Carries a pool cleaner's works. Datum: floor; x forward, y left, z up (mm).
- Shaft on x 58, z 90: 24 × 6 bearings, inner faces at y −37.2 and 93.2. Shaft with 15 mm sleeves enters from above; shield screws at x 80 (right), 36 (left).
- Turbine 76 × 17, centred on y −20; hood screws (108, −20), (34, 1).
- Axle feet 13 × 14 at z 90, flanks drafted 1°, a pocket 7 × 4.1 and 5.5 deep underneath, midway between the screws; screws 15 and 28.5 from their outer ends: x ±128, y −52 to −17; x −12, y 73 to 108. Shaft-to-driven-axle distance 70, −0.3/+0.5.
- Suction tube Ø37 at (−12, 0), screws y ±33; enters from above with a side pad 51 wide, out to y 25.5. Manifold Ø18 at (−82, 0), screws (−82, −22.5), (−61, 0); enters from above with hose ports out to y 28 and a Ø23 jet socket back to x −126 at z 82.
- Lever pivot Ø9 at x −78, z 62; spring Ø8 at (−106, −38.5), lever stopped after 8°.
- Ballast screw (−104, −25.5). Pan screws (−48, −26), (76, 30), (18, 72), from below at z 80. Pan round it, inside at z 80: y −44.2 to 100.2, x −166 to 147 near the right wall; left wall only x −37 to 64, both ends slanting to it; open at axles, shaft and lever.
- 100 N upward, 16 outboard of any foot.
- Chlorinated water, shaded; 30,000 a year.

Everything hangs on one level, so I make a deck 3 mm thick, its top at z 83, with an upstanding edge to z 104 and ribs up to 26 mm deep below. One injection moulding in ABS holds all the positions together. It sits in shade, so it needs no weather-resistant grade.

The gear distance matters most. Each axle seat has flanks leaning 1°, so screws draw the foot down until it has no side play. The screws pass right through, because 100 N outboard can put 100 × 51/20 = 255 N on the nearer one.

Slots 16.5 mm wide let the sleeved shaft drop in. Side cores form the bearing seats, 0.08 mm under the bearing for a light press, and the lever's pivot. The lower half of the turbine's case is moulded in, with 2 mm round the wheel and an opening below for spent water. A pin under the deck guides the spring and stops the lever.

The model, in build123d:

```python
"""Frame."""

import math
from build123d import *

DRAFT = 1
WALL = 3
TYRE_D = 180
AXLE_Z = TYRE_D / 2
WHEELBASE, TRACK, MID_Y = 256, 192, 28
FRONT_X, REAR_X = WHEELBASE / 2, -WHEELBASE / 2
RIGHT_Y, LEFT_Y = MID_Y - TRACK / 2, MID_Y + TRACK / 2
MODULE = 1
PINION_TEETH = 10
RING_TEETH = 150
GEAR_CENTRES = MODULE * (RING_TEETH - PINION_TEETH) / 2
SHAFT_X = FRONT_X - GEAR_CENTRES
LEFT_X = SHAFT_X - GEAR_CENTRES
SEAT_GRIP = 0.08
FOOT_W, FOOT_H, FOOT_FROM, FOOT_TO, FOOT_HOLES = 13, 14, 16, 51, (31, 44.5)  # from the middle of the tyre inward
FOOT_GRIP, KEY_D, KEY_H = 0.02, 4, 3  # the screws draw the foot's drafted flanks into a seat of the frame, over a pin
SEAM_Z = 109
LIP_H = 2.5
TAIL_R, NOSE_R, LEFT_R, RIDGE_R, VALLEY_R = 16, 20, 22, 5, 50
SEAM = (SEAM_Z, -48, 104, -172, 153, 88, -60)
PAN_LEVELS = [
    (SEAM_Z + LIP_H, -48.1, 104.1, -172.2, 153.2, 88.2, -60.1),
    SEAM,
    (80, -47.2, 103.2, -169, 150, 86, -59),
    (62, -46.7, 102.7, -162, 143, 81, -58),
    (45, -46.2, 102.2, -145, 129, 72, -57),
    (28, -45.5, 101.5, -121, 108, 59, -55),
    (17, -44, 100, -102, 88, 46, -53),
    (11, -40, 96, -88, 72, 36, -51),
    (8, -33, 89, -75, 57, 27, -49),
]
PAN_POSTS = [(-48, -26), (76, 30), (18, 72)]
DECK_Z, FRAME_TOP, FRAME_GAP, FRAME_HALF = AXLE_Z - FOOT_H / 2, 104, 1.2, 71
UNDER_DECK = DECK_Z - WALL
PAD_HALF = FRAME_HALF + 1
BOSS_D = 10
SEAT_RIB_T = 2.6
RIB_H = 10
FRAME_END, BAY_FRONT, BRIDGE_X, BRIDGE_Z = -139, -72, -97, 74
BAYS = [(BAY_FRONT, 120, -12, 12.5), (BAY_FRONT, 20, -12, 33), (-118, 50, -5, 40), (FRAME_END, 50, -60, 60)]  # room for the manifold and its jet: front, length, right, left
AIR_HOLES = [(32, 42, 20), (-48, 44, 18), (97, 14, 18)]  # x, y, diameter
DECK_RIBS = [  # from, to, depth
    ((-72, -41.3), (44, -41.3), 12),
    ((-138, -13.7), (-31, -13.7), 24),
    ((-69.8, -42), (-69.8, 70), 16),
    ((-73, 61), (94, 61), 16),
    ((BRIDGE_X, -37), (BRIDGE_X, 37), 26),
    *[((LEFT_X + x, 29), (LEFT_X + x, 98), 11) for x in (-10.5, 10.5)],
    *[((REAR_X + x, -42), (REAR_X + x, -13), 8) for x in (-8.8, 8.8)],
    ((FRONT_X - 10.5, -42), (FRONT_X - 10.5, 12), 10),
]
BALLAST_AT = (-104, -25.5)
SHAFT_BEARING, SEAT_DEPTH = (12, 24, 6), 6.8  # 6901
TURBINE_Y = -20
CASE_R = 40
CASE_W = 21
CASE_WALL = 2.5
SHIELD_ARM = 22
HOOD_SCREWS = [(108, TURBINE_Y), (34, 1)]
SEAT_HALF, SHAFT_SLOT, SEAT_BLOCK_L, POCKET_H = PAD_HALF - SEAT_DEPTH, 16.5, 10, 6
PIVOT_X = -78
PIVOT_Z = 62
PIVOT_D = 9
PIVOT_HOLE = 12.5
PIVOT_END_Y = -53.2
SWING_RANGE = 8
FINGER_X = -106
FINGER_Y = -38.5
SWING_SPRING = dict(wire=0.9, outer=8, active_coils=7, free_length=21.5, fitted_length=16.5)
FINGER_Z = UNDER_DECK - SWING_SPRING["fitted_length"]
TUBE_X = LEFT_X
THROAT_D = 37
TUBE_EAR_Y = 33
NOZZLE_PAD_Y = 25.5
NOZZLE_SCREW_X = 21.5
PIPE_X = -82
MANIFOLD_SCREWS = [(PIPE_X, -22.5), (PIPE_X + 21, 0)]
PILOT_10 = 3.8
CLEAR_10 = 5.4
PILOT_6 = 2.8
PILOT_DEPTH = 11.5
DECK_SCREWS = [*HOOD_SCREWS, (TUBE_X, -TUBE_EAR_Y), (TUBE_X, TUBE_EAR_Y), *MANIFOLD_SCREWS]
AXLE_PLACES = [Pos(FRONT_X, RIGHT_Y, AXLE_Z), Pos(LEFT_X, LEFT_Y, AXLE_Z) * Rot(0, 0, 180), Pos(REAR_X, RIGHT_Y, AXLE_Z)]
UP = (0, 0, 1)
DOWN = (0, 0, -1)
LEFT = (0, 1, 0)
RIGHT = (0, -1, 0)
ACROSS = Rot(90, 0, 0)  # turns z to the right
STANDING = (Align.CENTER, Align.CENTER, Align.MIN)


def slope(length, degrees=DRAFT):
    """How far a drafted face leans over that length."""
    return length * math.tan(math.radians(degrees))


def polar(radius, degrees):
    return radius * math.cos(math.radians(degrees)), radius * math.sin(math.radians(degrees))


def belt_normal(a, b):
    """The outward direction, in radians, of the straight that touches circle a and then circle b."""
    return math.atan2(b[1] - a[1], b[0] - a[0]) - math.acos((a[2] - b[2]) / math.dist(a[:2], b[:2]))


def contour(circles):
    """A flat face whose edge runs like a belt, anticlockwise, round circles (x, y, r); a negative r is a hollow."""
    normals = [belt_normal(a, b) for a, b in zip(circles, circles[1:] + circles[:1])]
    on = lambda c, a: Vector(c[0] + c[2] * math.cos(a), c[1] + c[2] * math.sin(a))
    edges = []
    for k, c in enumerate(circles):
        a, b = normals[k - 1], normals[k]
        turn = (b - a) % math.tau if c[2] > 0 else -((a - b) % math.tau)
        edges += [Edge.make_three_point_arc(on(c, a), on(c, a + turn / 2), on(c, b)), Edge.make_line(on(c, b), on(circles[(k + 1) % len(circles)], b))]
    return Face(Wire(edges))


def half_section(points, plane=Plane.XZ):
    """The half section of a round piece, from (radius, height) corners; a third number rounds that corner."""
    face = Face(Wire.make_polygon([p[:2] for p in points]))
    for p in points:
        if len(p) > 2:
            face = face.fillet_2d(p[2], [face.vertices().sort_by_distance((*p[:2], 0))[0]])
    return plane * face


def corners(level, inset=0):
    """The corner circles of a shell's level, drawn in by inset."""
    _, right, left, tail, nose, left_front, left_rear, *relief = level
    ridge_x, ridge, valley = relief or (0, 0, 0)
    drawn_in = right - SEAM[1] if relief else 0  # the pan's levels have no relief, so this is 0 here
    tail_r, nose_r = TAIL_R - 0.25 * drawn_in, NOSE_R - 0.45 * drawn_in
    rear, front = (tail + tail_r, right + tail_r, tail_r), (nose - nose_r, right + ridge + nose_r, nose_r)
    shoulder, heel = (left_front - LEFT_R, left - LEFT_R, LEFT_R), (left_rear + LEFT_R, left - LEFT_R, LEFT_R)
    circles = [rear, front, shoulder, heel]
    if relief:
        middle, out = (Vector(front[:2]) + Vector(shoulder[:2])) / 2, math.degrees(belt_normal(front, shoulder))
        hollow = middle + Vector(polar((nose_r + LEFT_R) / 2 - valley + VALLEY_R, out))
        step = [(ridge_x - RIDGE_R, right + RIDGE_R, RIDGE_R), (ridge_x + RIDGE_R, right + ridge - RIDGE_R, -RIDGE_R)]
        circles = [rear, *step, front, (hollow.X, hollow.Y, -VALLEY_R), shoulder, heel]
    return [(x, y, r - inset) for x, y, r in circles]


def core_pin(d, tip, mouth):
    """Corners of a cored bore of diameter d at its tip, which opens toward its mouth."""
    return [(0, tip), (d / 2, tip), (d / 2 + slope(abs(mouth - tip), 0.6), mouth), (0, mouth)]


def pilot_hole(d, depth):
    """Corners of a cored hole for a tapping screw, d wide at half its depth, its mouth at 0."""
    return core_pin(d - slope(depth, 0.6), depth, 0)


def along(origin, way):
    """A plane for a half section whose height runs that way from origin, and the axis to revolve it about."""
    across = Vector(0, 0, -1) if abs(way[2]) < 0.5 else Vector(1, 0, 0)
    return Plane(origin, across, across.cross(Vector(way))), Axis(origin, way)


def round_feature(points, origin, way):
    """The section and axis of a round feature, to be revolved."""
    plane, axis = along(origin, way)
    return half_section(points, plane), axis


def notch(x0, x1, floor, top=SEAM_Z + 5):
    """Corners of a window that is open at the top, with the draft of a shut-off."""
    lean = slope(top - floor, 3)
    return [(x0, floor), (x1, floor), (x1 + lean, top), (x0 - lean, top)]


def seat_block():
    """A bearing seat of the frame with the boss for its shield's screw, about the shaft's middle, on the right wall."""
    r, low, inner = SHAFT_BEARING[1] / 2 + WALL, UNDER_DECK - AXLE_Z + 1, SEAT_BLOCK_L - PAD_HALF
    with BuildPart() as block:
        with BuildSketch(Plane.XZ.offset(PAD_HALF)):
            for x, radius in ((0, r), (SHIELD_ARM, BOSS_D / 2)):
                with Locations((x, 0)):
                    Circle(radius)
                Polygon((x - radius - 0.3, low), (x + radius + 0.3, low), (x + radius - 0.1, 0), (x - radius + 0.1, 0), align=None)
        extrude(amount=-SEAT_BLOCK_L)
        with BuildSketch(Plane.YZ):
            Polygon((inner, low), (inner - slope(40), low + 40), (0, low + 40), (0, low - 40), (inner - slope(40), low - 40), align=None)
        extrude(amount=40, both=True, mode=Mode.SUBTRACT)
    return block.part


def boss_pocket():
    """The mouth of the pocket that cores out the boss for a shield's screw from under the deck."""
    with BuildSketch(Plane.XY.offset(UNDER_DECK - AXLE_Z), mode=Mode.PRIVATE) as mouth:
        with Locations((SHIELD_ARM - 1, SEAT_BLOCK_L / 2 - PAD_HALF + 0.5)):
            RectangleRounded(7, 4.4, 1)
    return mouth.sketch.face()


def deck_rib(start, end, depth):
    """A rib under the deck, with sloping ends."""
    way, length = (Vector(end) - Vector(start)).normalized(), math.dist(start, end)
    level = lambda down, t: Face(Wire.make_polygon([(x, y, -down) for x, y in ((0.6 * down, -t), (length - 0.6 * down, -t), (length - 0.6 * down, t), (0.6 * down, t))]))
    return Plane((*start, UNDER_DECK), way, UP) * Solid.make_loft([level(0, 1.4).outer_wire(), level(depth, 1.4 - slope(depth)).outer_wire()])


level, inset, height = PAN_LEVELS[2], WALL + FRAME_GAP, FRAME_TOP - UNDER_DECK
ring = lambda z, more: Pos(0, 0, z) * contour(corners(level, inset + more))
side, shaft = MID_Y - FRAME_HALF, Pos(SHAFT_X, MID_Y, AXLE_Z)
with BuildPart() as frame:
    loft([ring(UNDER_DECK, 0), ring(FRAME_TOP, slope(height))])  # a tray
    loft([ring(DECK_Z, WALL), ring(FRAME_TOP + 1, WALL - slope(height, 0.6))], mode=Mode.SUBTRACT)
    with Locations((FRAME_END, side, DECK_Z)):  # the right wall ends at the rear axle
        Box(FOOT_W, 2 * WALL + 1, height, align=STANDING, mode=Mode.SUBTRACT)
    for place in AXLE_PLACES:  # a seat for each axle's foot
        seat, floor = FOOT_W / 2 - FOOT_GRIP, -FOOT_H / 2
        with BuildSketch(Plane(place).offset(floor)):
            with Locations((0, (TRACK / 2 - FRAME_HALF + 0.5 + FOOT_TO) / 2)):
                Rectangle(FOOT_W + 2 * SEAT_RIB_T, FOOT_TO - TRACK / 2 + FRAME_HALF - 0.5)
        extrude(amount=FOOT_H / 2 + 1, taper=DRAFT)
        flank = [(seat - slope(-floor), floor), (seat, 0), (seat + 0.7, 1), (seat + 1.4, FOOT_H + 2)]
        extrude(place * half_section(flank + [(-x, z) for x, z in flank[::-1]], Plane.XZ.offset(-FOOT_FROM)), FOOT_TO - FOOT_FROM + 0.5, place.y_axis.direction, mode=Mode.SUBTRACT)
        with Locations(*[place * Pos(0, y, 0) for y in FOOT_HOLES]):
            Cylinder(CLEAR_10 / 2, 2 * FOOT_H, mode=Mode.SUBTRACT)
        revolve(*round_feature([(0, 0), (KEY_D / 2, 0), (KEY_D / 2 - 0.05, KEY_H - 0.5), (KEY_D / 2 - 0.5, KEY_H), (0, KEY_H)], (place * Pos(0, sum(FOOT_HOLES) / 2, floor)).position, UP))
    for turn in (0, 180):
        add(shaft * Rot(0, 0, turn) * seat_block())
    with BuildPart():  # lower half of the turbine's case
        with BuildSketch(Plane.XY.offset(UNDER_DECK)):
            with Locations((SHAFT_X, TURBINE_Y)):
                Rectangle(3 * CASE_R, CASE_W + 2 * CASE_WALL)
        extrude(amount=-CASE_R, taper=0.6)
        with Locations(shaft * ACROSS):
            Cylinder(CASE_R + CASE_WALL, TRACK, mode=Mode.INTERSECT)
    with BuildPart(mode=Mode.SUBTRACT):
        with BuildSketch(Plane.XY.offset(DECK_Z)):
            with Locations((SHAFT_X, TURBINE_Y)):
                Rectangle(3 * CASE_R, CASE_W)
        extrude(amount=-CASE_R, taper=0.6)
        with Locations(shaft * ACROSS):
            Cylinder(CASE_R, TRACK, mode=Mode.INTERSECT)
    with BuildSketch(Plane.XY.offset(AXLE_Z - CASE_R + 8)):  # its exhaust
        with Locations((SHAFT_X, TURBINE_Y)):
            RectangleRounded(CASE_R, CASE_W - 6, 3)
    extrude(amount=-12, taper=DRAFT, mode=Mode.SUBTRACT)
    with BuildSketch(Plane.XY.offset(UNDER_DECK)):
        with Locations(*DECK_SCREWS):
            Circle(BOSS_D / 2)
    extrude(amount=-RIB_H, taper=DRAFT)
    add([deck_rib(*rib) for rib in DECK_RIBS])
    with Locations(*[(x, y, DECK_Z) for x, y in PAN_POSTS]):
        Cone(BOSS_D / 2, BOSS_D / 2 - slope(RIB_H), RIB_H, align=STANDING)
    for places, z, way in ((DECK_SCREWS, DECK_Z, DOWN), (PAN_POSTS, UNDER_DECK, UP)):
        for x, y in places:
            revolve(*round_feature(pilot_hole(PILOT_10, PILOT_DEPTH), (x, y, z), way), mode=Mode.SUBTRACT)
    with BuildPart():  # hanger for the swing axle
        with BuildSketch(Plane.XY.offset(UNDER_DECK)):
            with Locations((PIVOT_X, side + 1.8)):
                Rectangle(30, 3.4)
        extrude(amount=-30, taper=0.6)
        extrude(Plane.XZ * contour([(PIVOT_X, PIVOT_Z, 8.5), (PIVOT_X, AXLE_Z, 11)]), TRACK / 2, mode=Mode.INTERSECT)
    gusset = loft([Pos(PIVOT_X, side + 2, z) * Face(Wire.make_polygon([(-t, 0), (t, 0), (t, y), (-t, y)])) for z, y, t in ((UNDER_DECK, 14, 1.2), (PIVOT_Z - 3, 2, 0.8))], mode=Mode.PRIVATE)
    with GridLocations(PIVOT_D - 2, 0, 2, 1):
        add(gusset)
    end = PIVOT_END_Y
    revolve(*round_feature([(0, -side - 1), (7.5, -side - 1), (7.5, -side + 1), (PIVOT_D / 2, -side + 1), (PIVOT_D / 2 - 0.09, -end - 0.4), (PIVOT_D / 2 - 0.5, -end), (0, -end)],
                           (PIVOT_X, 0, PIVOT_Z), RIGHT))
    revolve(*round_feature(pilot_hole(PILOT_6, PIVOT_HOLE), (PIVOT_X, end, PIVOT_Z), LEFT), mode=Mode.SUBTRACT)
    stop = FINGER_Z + (PIVOT_X - FINGER_X + 2.2) * math.sin(math.radians(SWING_RANGE))
    grip = SWING_SPRING["outer"] / 2 - SWING_SPRING["wire"] + 0.03  # a pin stops the swing and guides the spring; its root holds the end coil
    revolve(*round_feature([(0, 0), (grip, 0), (grip - 0.02, 1.5), (2.5, 2.5), (2.2, UNDER_DECK - stop), (0, UNDER_DECK - stop)], (FINGER_X, FINGER_Y, UNDER_DECK), DOWN))
    with BuildSketch(Plane.XZ.offset(-MID_Y)):  # the shaft drops in from above
        with Locations((SHAFT_X, AXLE_Z)):
            Circle(SHAFT_SLOT / 2)
            Polygon(*notch(-SHAFT_SLOT / 2 - 0.1, SHAFT_SLOT / 2 + 0.1, 0, 20), align=None)
    extrude(amount=PAD_HALF + 1, both=True, mode=Mode.SUBTRACT)
    seat = (SHAFT_BEARING[1] - SEAT_GRIP) / 2
    for way in (1, -1):
        revolve(*round_feature([(0, SEAT_HALF), (seat, SEAT_HALF), (seat, PAD_HALF - 0.5), (seat + 0.6, PAD_HALF + 0.1), (0, PAD_HALF + 0.1)], shaft.position, (0, way, 0)), mode=Mode.SUBTRACT)
        with Locations(Pos(SHAFT_X - way * SHIELD_ARM, MID_Y + way * (PAD_HALF - SEAT_BLOCK_L / 2), AXLE_Z) * ACROSS):
            Cylinder(PILOT_10 / 2, SEAT_BLOCK_L + 1, mode=Mode.SUBTRACT)
        extrude(shaft * Rot(0, 0, 90 + 90 * way) * boss_pocket(), POCKET_H, UP, taper=DRAFT, mode=Mode.SUBTRACT)
    with BuildSketch(Plane.XY.offset(UNDER_DECK)):  # openings for the vacuum tube, and for air to leave
        with Locations((TUBE_X, 0)):
            Circle(THROAT_D / 2 + 2.5)
        with Locations((TUBE_X, NOZZLE_PAD_Y / 2)):
            RectangleRounded(2 * NOZZLE_SCREW_X + 11, NOZZLE_PAD_Y + 4, 3)
        for x, y, d in (*AIR_HOLES, (*BALLAST_AT, CLEAR_10)):
            with Locations((x, y)):
                Circle(d / 2)
    extrude(amount=WALL, mode=Mode.SUBTRACT)
    for (front, length, right, left), floor in zip(BAYS, (BRIDGE_Z, *[UNDER_DECK] * 3)):  # a rib bridges the first under the jet's outlet
        with BuildSketch(Plane.XY.offset(FRAME_TOP + 1)):
            with Locations((front + 0.45 - length / 2, (right + left) / 2)):
                RectangleRounded(length, left - right + 0.9, 5)
        extrude(amount=floor - FRAME_TOP - 1, taper=DRAFT, mode=Mode.SUBTRACT)

result = frame.part
```
